A robot's wrist turns on two small ball bearings, one in each side of the wrist, next to a prong of the forearm's fork, set against each other. The last part to go in is a flanged journal, and your piece fills the gap under its flange so that the preload comes out right.

The flange is 62 mm across. It lies over a flat seat round a 50 mm pilot and is held by eight M2.5 screws on a 56 mm circle. With the bearings' end float just gone and the prongs not yet sprung, the gap comes out anywhere between 0.28 and 0.88 mm from arm to arm. The fitter measures it in that state. Your piece has to be 0.08 mm thinner than that, to within 0.01 mm, because the screws then close the rest and each of the two prongs is to be sprung by only 0.04 mm. The full clamping force of the screws passes through the piece. It must not creep or rust. 300 arms a year, one in each.

Grinding each journal to suit would take machine time on every arm. A flat ring picked from a set does the same with a measurement and a choice. The fitter takes 0.08 mm off the measured gap and looks for the ring nearest to what is left. The set runs from 0.2 to 0.8 mm in steps of 0.02, so the nearest size is never more than 0.01 mm out. Strip can be off its nominal thickness by as much again, and all rings from one strip are off alike. So the set is sorted by micrometer, and where two neighbours measure more than 0.02 mm apart, a ring from another strip is added between them. The fitter then takes the one that truly measures within 0.01 mm. The nominal one is 0.5 mm.

Spring steel strip, stainless 301, is hard enough not to creep under the screws and needs no coating, which would spoil the thickness. The rings are laser cut and then tumbled, since a burr at an edge would count as thickness.

The outside matches the flange at 62 mm, and the 50.4 mm bore passes the pilot. Eight 2.9 mm holes leave at least 1.3 mm of metal on each side, so the ring stays whole and goes on in one piece.

The part in CadQuery (millimetres):

```python
"""J5 shim."""

import cadquery as cq

CLEAR = {2.5: 2.9, 3: 3.4, 4: 4.5, 5: 5.5}
J5_FLANGE = 62
J5_PILOT = 50
J5_PCD = 56
J5_SHIM_T = 0.5

result = (
    cq.Workplane("XY")
    .circle(J5_FLANGE / 2)
    .circle((J5_PILOT + 0.4) / 2)
    .extrude(J5_SHIM_T)
    .faces(">Z")
    .workplane(origin=(0, 0, J5_SHIM_T))
    .polarArray(J5_PCD / 2, 22.5, 360, 8)
    .hole(CLEAR[2.5])
)
```
